- Enclose the moving gripper under a manipulator's beam, so that hands stay out of its racks and hoses.
- Datum: the beam's underside, and the inner face of the plate that closes the beam's far end. That plate also closes the cover there and reaches 87.4 mm down.
- Beam: 101.6 mm wide. Three M5 rivet nuts on each side, 13 mm up and 44, 294 and 544 mm from the end plate. Their heads stand 1 mm proud.
- The gripper needs 85 mm of depth (83 mm when empty, and 2 mm more as a load tips it down), 99 mm of width and about 520 mm of length from the end plate.
- Two fingers, 22.2 mm across, come out below. Each travels 30 mm, centred 219 and 385 mm from the end plate. Each carries a disc, 90 mm across, 3 mm above the cover's floor when the gripper is empty; it moves with the finger and keeps its slot covered.
- Two 6 mm hoses enter from below, 544 mm from the end plate and 33 mm off centre.
- A grease point lies 149 mm from the end plate, 26 mm down, on the same side as the hoses.
- It is taken off for service. Six a year.

The cover carries no load, so it can be thin and light. I use 1.52 mm aluminium sheet, which the operator does not notice as extra weight and which does not rust. At six a year, a laser-cut blank with folds needs no tooling of its own.

It is a channel 583.5 mm long. Its sides lap 22 mm up the beam and take six screws. It is 103.6 mm wide inside, just enough to slide over the rivet nuts' heads. The far end is left open for the beam's plate, with 0.5 mm of play. The other end is folded up, and small gaps beside that flap keep its bend clear of the side bends.

Each finger slot is 28 mm wide and 58 mm long, so the finger keeps about 3 mm all round over its 30 mm travel. The finger's disc covers the rest of the slot: at either end of the travel the slot reaches 44 mm from the finger's middle, and the disc 45 mm. A 20 mm hole takes the hoses' grommet, and another in one side opens the grease point. A blind grommet shuts that one, so that no finger gets in.

CAD program (FreeCAD, mm):

```python
"""Gripper cover, drawn the way up it is fitted.

x = 0 is the sides' edge at the folded end, 584 mm from the beam's end plate, and x runs toward that plate.
y = 0 is the beam's middle, and the hoses are at +y. z = 0 is the floor's underside, 87.4 mm below the beam's.
The constants count x from the tool's swivel axis, 694 mm from the end plate, and z from the ground; TRAY_X and TRAY_Z are taken off them.
"""

import FreeCAD as App
import Part
from FreeCAD import Vector

T1 = 1.52
FOLD = 1.6  # inner radius of the covers' bends
CLEAR = {5: 5.5, 6: 6.6, 8: 9, 10: 11}  # clearance holes, ISO 273
RIVET_HEAD = 1
BEAM = 101.6
BEAM_TOP = 1130
BEAM_X = (-60, 694)
BEAM_Z = BEAM_TOP - BEAM
TRAY_Z, TRAY_X, TRAY_LAP, TRAY_SCREWS = 941, 110, 22, (150, 400, 650)  # the cover under the beam
TRAY_PORT, TRAY_ENTRY, TRAY_SLOT = (545, 1002), (150, 33), 28  # grease opening (x, z), hose entry (x, y) and width of the finger slots
GRIP_X = 392
JAW_SHUT = 78
JAW_STROKE = 30
FINGER_IN = 10
HOSE_HOLE = 20


def folded(outer, inner, at_fold):
    """A cover of T1 sheet between two boxes, bent at the edges whose middles are at_fold."""
    outer = outer.makeFillet(FOLD + T1, [e for e in outer.Edges if at_fold(e.CenterOfMass)])
    inner = inner.makeFillet(FOLD, [e for e in inner.Edges if at_fold(e.CenterOfMass)])
    return outer.cut(inner)


def slot(x, y, length, width, height):
    """A slot along x, with length between the centres of its ends."""
    r = width / 2
    x1, x2 = x - length / 2, x + length / 2
    a, b = Vector(x1, y - r, 0), Vector(x2, y - r, 0)
    c, d = Vector(x2, y + r, 0), Vector(x1, y + r, 0)
    wire = Part.Wire([
        Part.LineSegment(a, b).toShape(),
        Part.Arc(b, Vector(x2 + r, y, 0), c).toShape(),
        Part.LineSegment(c, d).toShape(),
        Part.Arc(d, Vector(x1 - r, y, 0), a).toShape(),
    ])
    return Part.Face(wire).extrude(Vector(0, 0, height))


TRAY_SCREW_Z = BEAM_Z + TRAY_LAP - 9
CASE_RELIEF = 1.5
TRAY_W, TRAY_H, TRAY_L = BEAM + 2 * (RIVET_HEAD + T1), BEAM_Z + TRAY_LAP - TRAY_Z, BEAM_X[1] - 0.5 - TRAY_X
TRAY_BACK = -T1 / 2 - FOLD - CASE_RELIEF
TRAY_END_H = BEAM_Z - 1 - TRAY_Z  # its end is folded up to the beam
TRAY_END_W = TRAY_W - 2 * (T1 + FOLD + CASE_RELIEF)
TRAY_SLOTS = [(GRIP_X - TRAY_X + side * (JAW_SHUT - FINGER_IN + JAW_STROKE / 2), 0) for side in (-1, 1)]

half = (TRAY_W - T1) / 2
sides = folded(
    Part.makeBox(TRAY_L, TRAY_W, TRAY_H, Vector(0, -TRAY_W / 2, 0)),
    Part.makeBox(TRAY_L, TRAY_W - 2 * T1, TRAY_H, Vector(0, -TRAY_W / 2 + T1, T1)),
    lambda c: c.z < 2 * T1 and abs(c.y) > half - T1,
)
end = folded(
    Part.makeBox(TRAY_L - TRAY_BACK + T1 / 2, TRAY_END_W, TRAY_END_H, Vector(TRAY_BACK - T1 / 2, -TRAY_END_W / 2, 0)),
    Part.makeBox(TRAY_L - TRAY_BACK, TRAY_END_W, TRAY_END_H, Vector(TRAY_BACK + T1 / 2, -TRAY_END_W / 2, T1)),
    lambda c: c.z < 2 * T1 and c.x < TRAY_BACK + T1,
)
cover = sides.fuse(end).removeSplitter()

cuts = [slot(x, y, JAW_STROKE, TRAY_SLOT, T1) for x, y in TRAY_SLOTS]
cuts.append(Part.makeCylinder(HOSE_HOLE / 2, T1, Vector(TRAY_ENTRY[0] - TRAY_X, TRAY_ENTRY[1], 0)))
for x in TRAY_SCREWS:
    start = Vector(x - TRAY_X, -TRAY_W, TRAY_SCREW_Z - TRAY_Z)
    cuts.append(Part.makeCylinder(CLEAR[5] / 2, 2 * TRAY_W, start, Vector(0, 1, 0)))
port = Vector(TRAY_PORT[0] - TRAY_X, half - 2 * T1, TRAY_PORT[1] - TRAY_Z)
cuts.append(Part.makeCylinder(HOSE_HOLE / 2, 4 * T1, port, Vector(0, 1, 0)))  # opens the grease point

result = cover.cut(cuts)
Part.show(result)
```
